- Secures the upper end of a latex band to a webbing, behind the right shoulder of a support suit.
- The latex is 45 mm wide and 0.5 mm thick. Its last 18 mm lie on a nylon webbing 38 mm wide, which runs on beyond the latex in the same line.
- The latex pulls up to 18 N along its length, at every bend of the wearer.
- Latex tears from a needle hole, so nothing may pierce it.
- The place is gently curved and may lie under a jacket, so it must stay thin and bend with the shoulder.
- Sweat and washing.
- Quantity: 10 a year.

No stitch may go through the latex, so the joint has to be bonded, and a bond on one face alone tends to peel from its edge. This facing covers the other face and ties it to the webbing.

It is a plain rectangle of light nylon tape cloth, 45 mm wide like the latex and 24 mm long. Of that, 18 mm are bonded over the latex. The last 6 mm reach past its end and take the stitches into the webbing. On the facing's side the bond covers 18 × 45 = 810 mm², so even the whole 18 N would be only 0.02 MPa of shear.

At 0.5 mm the cloth follows the shoulder without a hard edge. It is cut flat and needs no forming.

The model, in build123d:

```python
"""Right elastic facing, drawn curved and in its place on the wearer: x is the wearer's right, y the front, z = 0 the knees."""

import math
from bisect import bisect
from build123d import *

RIGHT, LEFT = 1, -1
CANVAS = 1.5
FACING = 0.5
WEBBING, WEBBING_T, LIGHT_T = 50, 1.5, 1.2
FOLD_LAND, FOLD_OVERRUN = 3.2, 5      # flat between two folds; how far a fold runs past an edge
BACK_AT, CHEST_AT, STERNUM_AT = (0, -100, 640, 180, -5), (20, 124, 791, 20, 12), (0, 125.5, 791, 0, 12.7)
FRONT_AT, FLANK_AT, CORNER_AT = (0, 127, 783, 0, -5), (159, -40, 712, 96, -8), (141, -83, 703, 133, -8)
COLLAR_FOLD = ((30, 907), (156, 858), 30, 22)      # from, to, radius, degrees
ARMPIT_FOLD = ((147, 856), (107, 716), 60, 70)
STERNUM_R = 40
SHOULDER_OUTER = [(162, 37, 888), (208, -50, 980), (216, -104, 925), (161, -111, 764), (118, -104, 690)]
SHOULDER_INNER = [(58, 64, 931), (95, -15, 1012), (105, -71, 1004), (94, -122, 894), (62, -115, 815)]
NECKLINE = [(4.5, 102, 893), (24, 98, 898), (42, 85, 912), (58, 66, 931), (75, 23, 966), (87, -20, 981), (94, -57, 968), (92, -88, 932), (80, -111, 865), (62, -115, 815), (45, -112, 775), (3, -105, 700)]
RIB_TOP = [(4.5, 127, 783), (60, 116, 764), (115, 100, 743), (147, 75, 731), (160, 35, 722), (161, -10, 714), (156, -55, 707), (134, -90, 702)]
CLUTCH_X, CLUTCH_Z, STRAP_ANGLE = 56, 638, 25
STRAP_ABOVE = 180
STRAP_STOP = (16, WEBBING, 4)
STITCH_LAND = 6
ELASTIC_W, ELASTIC_T, ELASTIC_LAP, ELASTIC_TOP = 45, 0.5, 18, (156, -76, 926)      # 18 N at the end of the travel
ELASTIC_BOW, ELASTIC_LANDS = 55, 3      # its radius, and the fold of the shoulder after which it lies on the vest
SHOULDER_LAYER = 3.1
HIP_AT = (0, -102, 563, 180, 7)
FLOOR = 3.5


def facing(x, y, z, bearing, rise):
    """A plane through a point. Its normal has a bearing from the front toward the right side, and a rise."""
    b, r = math.radians(bearing), math.radians(rise)
    normal = Vector(math.sin(b) * math.cos(r), math.cos(b) * math.cos(r), math.sin(r))
    return Plane((x, y, z), x_dir=Vector(0, 0, 1).cross(normal), z_dir=normal)


def on(plane, x, z):
    """The point of a plane at that width and height."""
    o, n = plane.origin, plane.z_dir
    return Vector(x, o.Y - (n.X * (x - o.X) + n.Z * (z - o.Z)) / n.Y, z)


def across(point, side=LEFT):
    return Vector(side * point.X, point.Y, point.Z)


def square(way):
    """A quarter turn to the left, in the flat."""
    return Vector(-way.Y, way.X)


class Fold:
    """A round fold that begins on the line start-end and runs off to its right. A negative radius is hollow."""

    def __init__(self, normal, start, end, radius, degrees):
        self.normal, self.start, self.end, self.radius, self.degrees = normal, start, end, radius, degrees
        self.axis, self.length = (end - start).normalized(), (end - start).length
        self.ahead, self.width = self.axis.cross(normal), abs(radius) * math.radians(degrees)

    def frame(self, run):
        """Point, direction and normal of the cloth, so far past the start."""
        bent = min(max(run, 0), self.width)
        cos, sin = math.cos(bent / self.radius), math.sin(bent / self.radius)
        normal, ahead = self.normal * cos + self.ahead * sin, self.ahead * cos - self.normal * sin
        return self.start + (normal - self.normal) * self.radius + ahead * (run - bent), ahead, normal

    def beyond(self):
        point, ahead, normal = self.frame(self.width)
        return Plane(point + self.axis * self.length / 2, x_dir=ahead, z_dir=normal)

    def lifted(self, layer):
        return Fold(self.normal, self.start + self.normal * layer, self.end + self.normal * layer, self.radius + layer, self.degrees)

    def reversed(self):
        point, _, normal = self.frame(self.width)
        return Fold(normal, point + self.axis * self.length, point, self.radius, self.degrees)

    def flipped(self):
        return Fold(-self.normal, self.end, self.start, -self.radius, self.degrees)

    def mirrored(self):
        return Fold(across(self.normal), across(self.end), across(self.start), self.radius, self.degrees)


def crease(one, two, radius, *near):
    """The fold from one plane to the next, as long as the points near it."""
    degrees = one.z_dir.get_angle(two.z_dir)
    ahead = (two.z_dir - one.z_dir * one.z_dir.dot(two.z_dir)).normalized()
    axis = one.z_dir.cross(ahead)
    start = one.origin + ahead * ((two.origin - one.origin).dot(two.z_dir) / ahead.dot(two.z_dir) - radius * math.tan(math.radians(degrees / 2)))
    along = [(Vector(p) - start).dot(axis) for p in near]
    return Fold(one.z_dir, start + axis * (min(along) - FOLD_OVERRUN), start + axis * (max(along) + FOLD_OVERRUN), radius, degrees)


def rounded(planes, marks):
    """Folds between planes in a row, each as round as its neighbours allow. marks: where each plane meets the two edges."""
    near = [[(p + q) / 2 for p, q in zip(a, b)] for a, b in zip(marks, marks[1:])]
    sharp = [crease(a, b, 0.01, *ends) for a, b, ends in zip(planes, planes[1:], near)]
    gaps = [min((p - b.start).dot(-b.ahead) for p in (a.start, a.end)) for a, b in zip(sharp, sharp[1:])]
    room = [min(pair) - FOLD_LAND for pair in zip(gaps[:1] + gaps, gaps + gaps[-1:])]
    return [crease(a, b, r / 2 / math.tan(math.radians(f.degrees / 2)), *ends) for a, b, ends, f, r in zip(planes, planes[1:], near, sharp, room)]


def taut(edge, other, outward, count):
    """Planes of cloth that is drawn taut between two edges, and where each touches them."""
    far, k, touches, run = other.positions([i / 300 for i in range(301)]), 0, [], [0]
    for i in range(201):
        point, way = edge @ (i / 200), edge % (i / 200)
        while True:
            normal = way.cross(far[k] - point).normalized()
            normal *= math.copysign(1, normal.dot(touches[-1][2] if touches else outward))
            if k == 300 or max((p - point).dot(normal) for p in far[k + 1:k + 50:8]) <= 0:
                break
            k += 1
        if touches:
            run.append(run[-1] + normal.get_angle(touches[-1][2]) + (point - touches[-1][0]).length / 8)
        touches.append((point, far[k], normal))
    chosen = [touches[bisect(run, run[-1] * i / count) - 1] for i in range(count + 1)]
    return [Plane(p, z_dir=n) for p, _, n in chosen], [t[:2] for t in chosen]


def stretched(first, last, edge, other, count):
    """The folds from the plane first to the plane last, between two Bezier curves that begin and end in them."""
    onto = lambda plane, p: Vector(p) - plane.z_dir * (Vector(p) - plane.origin).dot(plane.z_dir)
    edge, other = (Edge.make_bezier(*(onto(first, p) for p in c[:2]), *c[2:-2], *(onto(last, p) for p in c[-2:])) for c in (edge, other))
    planes, marks = taut(edge, other, first.z_dir, count)
    return rounded([first, *planes[1:-1], last], [*marks[:-1], (edge @ 1, other @ 1)])


def lifted(folds, layer):
    return [f.lifted(layer) for f in folds]


def back_along(folds):
    return [f.reversed() for f in folds[::-1]]


class Lay:
    """A plane, whose coordinates are those of the flat pattern, and the rows of folds that lead away from it."""

    def __init__(self, plane, *rows):
        self.plane, self.folds = plane, []
        for row in rows:
            origin, x, y, before = plane.origin, plane.x_dir, plane.y_dir, None
            for fold in row:
                at, way = (Vector(v.dot(x), v.dot(y)) for v in (fold.start - origin, fold.ahead))
                self.folds.append((fold, at, way, before))
                point, ahead, _ = fold.frame(fold.width)
                x, y, past = ahead * way.X - fold.axis * way.Y, ahead * way.Y + fold.axis * way.X, at + way * fold.width
                origin, before = point - x * past.X - y * past.Y, len(self.folds) - 1

    def nearest(self, flat):
        """The number of the fold next to a point of the pattern."""
        def away(k):
            fold, at, way, _ = self.folds[k]
            run, along = (flat - at).dot(way), (flat - at).dot(square(way))
            return math.hypot(max(-run, run - fold.width, 0), max(-along, along - fold.length, 0))
        return min(range(len(self.folds)), key=away)

    def frame(self, flat, layer=0, k=None):
        """Where a point of the pattern lies when worn, with the pattern's x and the normal there."""
        fold, at, way, _ = self.folds[self.nearest(flat) if k is None else k]
        point, ahead, normal = fold.frame((flat - at).dot(way))
        return point + fold.axis * (flat - at).dot(square(way)) + normal * layer, ahead * way.X - fold.axis * way.Y, normal

    def point(self, flat, layer=0):
        return self.frame(flat, layer)[0]

    def place(self, flat, layer):
        """What moves the pattern round that point to where it is worn."""
        point, x, normal = self.frame(flat, layer)
        return Plane(point, x_dir=x, z_dir=normal).location * Pos(-flat)

    def seat(self, flat, layer, way):
        """The plane that touches the cloth there, with its x along a direction of the pattern."""
        point, x, normal = self.frame(flat, layer)
        return Plane(point, x_dir=x * way.X + normal.cross(x) * way.Y, z_dir=normal)

    def spot(self, *point):
        """The point of the pattern under a point in space."""
        def middle(fold):
            d = point - fold.frame(fold.width / 2)[0]
            return (d - fold.axis * min(max(d.dot(fold.axis), 0), fold.length)).length - fold.width / 2

        point = Vector(*point)
        fold, at, way, _ = min(self.folds, key=lambda f: middle(f[0]))
        d, (end, ahead, _) = point - fold.start, fold.frame(fold.width)
        run = d.dot(fold.ahead)
        if run > 0:
            past = (point - end).dot(ahead)
            run = fold.width + past if past > 0 else fold.radius * math.atan2(run / fold.radius, 1 + d.dot(fold.normal) / fold.radius)
        return at + way * run + square(way) * d.dot(fold.axis)

    def curve(self, points):
        return Edge.make_spline([self.spot(p) for p in points])

    def line(self, start, end):
        return Edge.make_line(self.spot(start), self.spot(end))

    def strip(self, k, begin, end):
        _, at, way, _ = self.folds[k]
        along = square(way) * self.folds[k][0].length
        return Face(Wire.make_polygon([at + way * begin, at + way * end, at + way * end + along, at + way * begin + along]))


def drape(piece, pattern, lay, layer, thick, side=RIGHT):
    """Lays a flat pattern on the wearer and gives it its thickness, as extrude does on a plane."""
    whole = pattern.sketch.face()
    blank = Face(whole.outer_wire())
    rim, cells, strips, skin = Compound(blank.edges()), [], [], []
    for k, (fold, at, way, _) in enumerate(lay.folds):
        inside = lambda p: 0 < (p - at).dot(square(way)) < fold.length and 1e-4 < (p - at).dot(way) < fold.width - 1e-4
        parts = 1 + int(fold.width / 25)
        cuts = sorted({*(fold.width * i / parts for i in range(parts + 1)), *((p - at).dot(way) for p in map(Vector, blank.vertices()) if inside(p))})
        for begin, end in zip(cuts, cuts[1:]):
            if end - begin > 1e-5 and (common := blank.intersect(lay.strip(k, begin, end))):
                cells += [(face, k, True) for face in common.faces()]
        if cells and cells[-1][1] == k:
            strips.append(lay.strip(k, 0, fold.width))
    cells += [(face, None, False) for face in (ShapeList([blank - strips]).faces() if strips else [blank])]
    for cell, k, bent in cells:
        free = [e for e in cell.edges() if rim.distance_to(e @ 0.5) < 1e-6]
        if bent:
            fold, at, way, _ = lay.folds[k]
            rails, count = [], 5 + int(fold.degrees / 12)
            for edge in free:
                points = sorted(edge.positions([i / (count - 1) for i in range(count)]), key=lambda p: round((p - at).dot(way), 5))
                pair = [Edge.make_spline([lay.frame(p, h, k)[0] for p in points], parameters=list(range(count))) for h in (layer, layer + thick)]
                skin.append(Face.make_surface_from_curves(*pair))
                if (points[-1] - points[0]).dot(way) > 1e-5:
                    rails.append(pair)
            skin += [Face.make_surface_from_curves(a, b) for a, b in zip(*rails)]
        else:
            flat = next((e @ 0.5 for e in cell.edges() if e not in free), cell.center())
            place = lay.place(flat, layer)
            skin += [cell.moved(place), cell.moved(place * Pos(0, 0, thick)), *(Face.extrude(e.moved(place), Plane(place).z_dir * thick) for e in free)]
    solid = Solid(Shell(skin))
    for hole in map(Face, whole.inner_wires()):
        solid -= Solid.extrude(hole, (0, 0, thick + 4)).moved(lay.place(hole.center(), layer - 2))
    add(solid if side == RIGHT else solid.mirror(Plane.YZ), clean=False)
    piece.part.cloth = (whole, lay, layer, thick, side)


def panel(*sides):
    """A face from its sides in turn: each is a point, or points that a smooth edge runs through. Straight edges join them."""
    sides, edges = [s if isinstance(s, list) else [s] for s in sides], []
    for one, two in zip(sides, sides[1:] + sides[:1]):
        if len(one) > 1:
            edges.append(Edge.make_spline(one))
        if (two[0] - one[-1]).length > 1e-6:
            edges.append(Edge.make_line(one[-1], two[0]))
    face = Face(Wire(edges))
    return face if face.normal_at().Z > 0 else -face


def webbing(start, end, width):
    half = square((end - start).normalized()) * width / 2
    return panel(start - half, end - half, end + half, start + half)


BACK, CHEST, STERNUM, FRONT, FLANK, CORNER, HIP_PLANE = (facing(*p) for p in (BACK_AT, CHEST_AT, STERNUM_AT, FRONT_AT, FLANK_AT, CORNER_AT, HIP_AT))
COLLAR_BEND, ARMPIT_BEND = (Fold(CHEST.z_dir, on(CHEST, *a), on(CHEST, *b), r, d) for a, b, r, d in (COLLAR_FOLD, ARMPIT_FOLD))
COLLAR = COLLAR_BEND.beyond()
SHOULDER = stretched(COLLAR, BACK, SHOULDER_OUTER, SHOULDER_INNER, 14)
VEST = Lay(CHEST, [crease(CHEST, STERNUM, STERNUM_R, NECKLINE[1], Vector(RIB_TOP[0]) - Vector(0, 0, 10))], [ARMPIT_BEND], [COLLAR_BEND, *SHOULDER])


def heading(plane, degrees):
    """The direction on a plane of the back that leans so far to the right of upright."""
    return (plane.y_dir * math.cos(math.radians(degrees)) + plane.x_dir * math.sin(math.radians(degrees))).normalized()


def clutch_plane(side):
    """On the rib band, under a clutch's middle: y runs up the strap."""
    up = heading(BACK, side * STRAP_ANGLE)
    return Plane(on(BACK, side * CLUTCH_X, CLUTCH_Z) + BACK.z_dir * 2 * CANVAS, x_dir=up.cross(BACK.z_dir), z_dir=BACK.z_dir)


STRAP_PLANE = Plane(clutch_plane(RIGHT).offset(FLOOR + WEBBING_T / 2).origin, x_dir=-clutch_plane(RIGHT).y_dir, z_dir=BACK.z_dir)
STRAP_TOP = [STRAP_PLANE.from_local_coords((-STRAP_ABOVE, y, 0)) for y in (WEBBING / 2, -WEBBING / 2)]
ELASTIC_END = VEST.spot(ELASTIC_TOP)
ELASTIC_WAY = (ELASTIC_END - VEST.spot(sum(STRAP_TOP, Vector()) / 2)).normalized()
BLADE = lifted(back_along(SHOULDER), SHOULDER_LAYER + LIGHT_T)[ELASTIC_LANDS:]
ELASTIC_PLANE = STRAP_PLANE.offset(WEBBING_T / 2)
ELASTIC = Lay(ELASTIC_PLANE, [crease(ELASTIC_PLANE, BLADE[0].beyond(), ELASTIC_BOW, *STRAP_TOP, BLADE[0].start, BLADE[0].end), *BLADE[1:]])
ELASTIC_ENDS = Vector(STRAP_STOP[0] - STITCH_LAND - STRAP_ABOVE, 0), ELASTIC.spot(VEST.point(ELASTIC_END + ELASTIC_WAY * ELASTIC_LAP, SHOULDER_LAYER + LIGHT_T))
side = RIGHT

with BuildPart() as piece:      # bonded over the elastic's upper end, and stitched to the shoulder webbing beyond it
    with BuildSketch() as pattern:
        way = (ELASTIC_ENDS[1] - ELASTIC_ENDS[0]).normalized()
        add(webbing(ELASTIC_ENDS[1] - way * ELASTIC_LAP, ELASTIC_ENDS[1] + way * STITCH_LAND, ELASTIC_W))
    drape(piece, pattern, ELASTIC, ELASTIC_T, FACING, side)

result = piece.part
```
